One end of a cement mixer stands on a single removable leg, packed loose in the carton and bolted on by the buyer. It rises from a 6.35 mm foot plate on the ground into a square post that is 46.2 mm wide inside and open at the bottom, 445 mm above ground. Two M8 bolts cross the post at 518 and 578 mm. The leg carries about 1,700 N with a full drum. A person leaning on the locked drum can add 190 Nm, front to back.

Sliding a tube inside the post needs no bracket and lets the buyer line it up by hand. Stock 44.45 mm square mild steel tube leaves 1.75 mm of play in the 46.2 mm post, which the two bolts take up by drawing the post's walls in.

The wall is 2.3 mm. At the lower bolt's hole, the weakest section, 190 Nm gives at most 190,000 / 3,700 mm³ = 51 MPa, so bending is no concern.

The tube is 603.65 mm long, which puts its top 610 mm above ground: 165 mm inside the post and 32 mm past the upper bolt. Its two cross holes are 12.8 mm, for 12.7 mm spacer tubes welded in, so the bolts can be pulled tight without flattening the leg. It is sawn, drilled, welded to its spacers and foot and then powder coated. The spacers' welds are dressed flush before coating, as the post leaves only about 0.9 mm on each side.

The part in OpenSCAD (millimetres):

```openscad
// Leg. z = 0 is the tube's lower end, on top of the foot plate and 6.35 above ground; the bolts run along y, front to back.

$fn = 96;

PLATE = 6.35;
TUBE_WALL = 2.3;
SPACER_HOLE = 12.8;
LEG = 44.45;
LEG_TOP = 610;
LEG_BOLTS = [518, 578];
w = LEG;
h = LEG;
length = LEG_TOP - PLATE;
spacers = [for (z = LEG_BOLTS) z - PLATE];
eps = 0.01;

module rounded_rect(x, y, r) {
    offset(r) square([x - 2 * r, y - 2 * r], center = true);
}

module bore() {
    translate([0, 0, -eps])
        linear_extrude(length + 2 * eps)
            rounded_rect(w - 2 * TUBE_WALL, h - 2 * TUBE_WALL, TUBE_WALL);
}

module holes() {
    for (z = spacers)
        translate([0, 0, z])
            rotate([90, 0, 0])
                cylinder(d = SPACER_HOLE, h = 2 * h, center = true);
}

module tube() {
    difference() {
        linear_extrude(length) rounded_rect(w, h, 2 * TUBE_WALL);
        bore();
        holes();
    }
}

tube();
```
